- Spine of a vertical axis; everything on the head hangs from it.
- Datum: x = 0 mid-width, z = 0 at the lower edge, front face forward.
- Carriage behind: M5 at x ±27, z 80 and 200; 5 mm dowels at x 0, same heights.
- Front: 15 mm rail at x -24, M4 at z 30, 90, 150, 210.
- Ball screw on x 15, 31 ahead. Its three supports meet the plate at z 8, 175 and 232, each with dowels at x 15 ±6 and M4 threads at x 15 ±14, open to the rear. Thrust 680 N at z 175.
- Motor plugs reach in, 32 wide round x 15, from z 337 up; their leads pass rearward.
- Behind: cable bracket, M4 at x ±30, z 308.5; small boxes, M3 at x 20, -14, -35, z 241 and 289.
- M8 x 1 sensor at x -37, z 214.
- Sheet housing, 92 inside, screwed on from both sides; 377 high.
- 400 a year.

Rail and ball screw must run parallel, so their seats belong in one set-up on one face. I mill the plate from 6061, 92 x 373 x 10 mm, and cut the rail's groove and the supports' dowel holes from the front. The groove is 1 mm deep and 0.2 wider than the rail, which is pushed against its right wall.

Ten millimetres gives the carriage's M5 screws full threads and holds a pressed dowel. It also leaves 5.5 mm under the support screws, whose heads sink 4.5 into the rear face. The thrust acts 36 mm from the plate's middle, so 680 N gives 24.5 N m. Across the row of holes at z 175 some 66 mm of width remains, and the stress stays under 30 MPa.

A slot 34 wide, open at the top from z 333, lets the motor go in with its plugs. Its lower corners have a radius of 5, which clears the plugs' corners by 0.9 mm; a radius of 8 would overlap them by 0.06 and stop the motor 0.13 above its seat. M3 threads in both edges take the housing.

The model, in build123d:

```python
"""Back plate."""

from build123d import *

BACK, FRONT = Vector(0, 1, 0), Vector(0, -1, 0)
LEFT = Vector(-1, 0, 0)
BOTH = (-1, 1)


def grid(xs, ys, zs):
    """Every point with one of these x, y and z; a single number stands for itself."""
    xs, ys, zs = (v if isinstance(v, (list, tuple)) else [v] for v in (xs, ys, zs))
    return [Vector(x, y, z) for x in xs for y in ys for z in zs]


def pair(half, middle=0):
    return [middle - half, middle + half]


def row(count, pitch, middle=0):
    return [middle + pitch * (k - (count - 1) / 2) for k in range(count)]


def seen(place, spots):
    """Points of a placed piece, in the frame that it is placed in."""
    return [(place * Location(spot)).position for spot in spots]


def shifted(spots, way, by):
    return [spot + way * by for spot in spots]


SKIN_T = 1.52
PITCH = {3: 0.5, 4: 0.7, 5: 0.8, 6: 1, 8: 1.25}  # ISO metric coarse
CLEAR = {3: 3.4, 4: 4.5, 5: 5.5, 6: 6.6, 8: 9}  # ISO 273 medium
HEAD_SEAT = {3: 6.5, 4: 8, 5: 10}  # counterbores for ISO 4762 heads
LEAD_IN = 0.5
DOWEL_SEAT = 4.98
RAIL_W = 15
RAIL_PITCH = 60
SENSOR_D = 8
SADDLE_SINK = 4.5
EAR_W = 11
EAR_GAP = 1.5
BEAM_TOP = 601
BEAM_H = 106
BEAM_Z = BEAM_TOP - BEAM_H / 2
X_SCREW = 27
X_EAR = BEAM_H / 2 + EAR_GAP + EAR_W / 2
HEAD_W = 95
HEAD_H = 377
HEAD_Z = 408
BACK_T = 10
BACK_W, BACK_H = HEAD_W - 2 * SKIN_T, HEAD_H - 4
HEAD_SCREWS = grid(pair(X_SCREW), BACK_T, pair(X_EAR, BEAM_Z - HEAD_Z))
HEAD_DOWELS = grid(0, BACK_T, pair(X_EAR, BEAM_Z - HEAD_Z))
HOUSING_SCREW_Z = row(3, 150, 175)
Z_RAIL_X, Z_RAIL_L, Z_RAIL_HOLES = -24, 240, 4
GROOVE_DEPTH, GROOVE_PLAY = 1, 0.2  # the rail lies in a groove, against its right wall
Z_SENSOR_AT = Vector(-37, 0, 214)
SCREW_X = 15
SCREW_Y = -31
SCREW_BEARING = (8, 22, 7, 12.5)  # 608 and 708: bore, outside, width, inner ring
SUPPORT_SHOULDER = 4
FOOT_BLOCK_Z, FOOT_BLOCK_H, BEARING_BLOCK_Z = 2, 12, 166
BEARING_BLOCK_H = SUPPORT_SHOULDER + 2 * SCREW_BEARING[2]
SUPPORT_SCREW_X, SUPPORT_DOWEL_X = 14, 6
MOTOR_PLATE_Z = 227
MOTOR_PLATE_T = 10
Z_MOTOR_SLOT = (34, 333)  # width, lower end
LINK_H = 20
CHAIN_RISE = 136
CHAIN_FOOT = 2  # the end bracket stands so much under the links
CHAIN_Z = BEAM_TOP + SKIN_T + CHAIN_FOOT + LINK_H / 2
SHELF_Z = CHAIN_Z + CHAIN_RISE - LINK_H / 2 - HEAD_Z
CHAIN_BRACKET_SCREWS = grid(pair(30), BACK_T, SHELF_Z - 24)
HEAD_CASES = {"Valve block": (20, 44, 40), "Ejector": (-14, 16, 46), "Junction box": (-35, 18, 28)}  # x, width, depth behind the back plate
HEAD_CASE_Z, HEAD_CASE_H = 265, 40


def head_case_holes(name):
    return grid(HEAD_CASES[name][0], BACK_T, pair(HEAD_CASE_H / 2 + 4, HEAD_CASE_Z))


def facing(spot, way):
    return Plane(spot, z_dir=way).location


def block(x, y, z, mode=Mode.ADD):
    """A box between these limits."""
    with Locations((sum(x) / 2, sum(y) / 2, sum(z) / 2)):
        Box(abs(x[1] - x[0]), abs(y[1] - y[0]), abs(z[1] - z[0]), mode=mode)


def boss(spots, way, d, length, mode=Mode.ADD):
    with Locations(*[facing(spot, way) for spot in spots]):
        Cylinder(d / 2, length, align=(Align.CENTER, Align.CENTER, Align.MIN), mode=mode)


def drill(spots, way, d, depth):
    boss(spots, way, d, depth, Mode.SUBTRACT)


def seat(spots, way, d, depth):
    """A bored seat with its lead-in."""
    drill(spots, way, d, depth)
    with Locations(*[facing(spot, way) for spot in spots]):
        Cone(d / 2 + LEAD_IN, d / 2, LEAD_IN, align=(Align.CENTER, Align.CENTER, Align.MIN), mode=Mode.SUBTRACT)


def blind_tap(spots, way, size, depth):
    """A thread of that depth, in a hole drilled three pitches deeper."""
    drill(spots, way, size, depth)
    drill(spots, way, round(size - PITCH[size] + 0.001, 1), depth + 3 * PITCH[size])


def groove(width, y, z):
    """An upright seat for a rail or block of that width; x = 0 is the middle of what lies in it."""
    block((-width / 2 - GROOVE_PLAY, width / 2), y, z, Mode.SUBTRACT)


def counterbore(spots, way, size, through, sink):
    drill(spots, way, CLEAR[size], through)
    drill(spots, way, HEAD_SEAT[size], sink)


def on_screw_axis(z):
    return Pos(SCREW_X, SCREW_Y, z)


def support_holes(x, height):
    """Where a block on the ball screw's axis meets the back plate."""
    return grid(pair(x), -SCREW_Y, height / 2)


def all_support_holes(x):
    blocks = ((FOOT_BLOCK_Z, FOOT_BLOCK_H), (BEARING_BLOCK_Z, BEARING_BLOCK_H), (MOTOR_PLATE_Z, MOTOR_PLATE_T))
    return [spot for z, height in blocks for spot in seen(on_screw_axis(z), support_holes(x, height))]


slot_w, slot_z = Z_MOTOR_SLOT
with BuildPart() as plate:
    with BuildSketch(Plane.XZ):
        Rectangle(BACK_W, BACK_H, align=(Align.CENTER, Align.MIN))
        with Locations((SCREW_X, slot_z)):
            RectangleRounded(slot_w, BACK_H, 5, align=(Align.CENTER, Align.MIN), mode=Mode.SUBTRACT)  # a radius of 8 would catch the motor's plugs
    extrude(amount=-BACK_T)
    with Locations((Z_RAIL_X, 0, 0)):
        groove(RAIL_W, (0, GROOVE_DEPTH), (0, BACK_H))
    drill(grid(Z_RAIL_X, 0, row(Z_RAIL_HOLES, RAIL_PITCH, Z_RAIL_L / 2)), BACK, 4, BACK_T)
    seat(all_support_holes(SUPPORT_DOWEL_X), BACK, DOWEL_SEAT, BACK_T)
    counterbore(shifted(all_support_holes(SUPPORT_SCREW_X), BACK, BACK_T), FRONT, 4, BACK_T, SADDLE_SINK)
    drill(HEAD_SCREWS, FRONT, 5, BACK_T)
    seat(HEAD_DOWELS, FRONT, DOWEL_SEAT, BACK_T)
    drill([Z_SENSOR_AT], BACK, SENSOR_D, BACK_T)
    drill(CHAIN_BRACKET_SCREWS, FRONT, 4, BACK_T)
    drill([spot for name in HEAD_CASES for spot in head_case_holes(name)], FRONT, 3, BACK_T)
    for side in BOTH:
        blind_tap(grid(side * BACK_W / 2, BACK_T / 2, HOUSING_SCREW_Z), LEFT * side, 3, 6)

result = plate.part
```
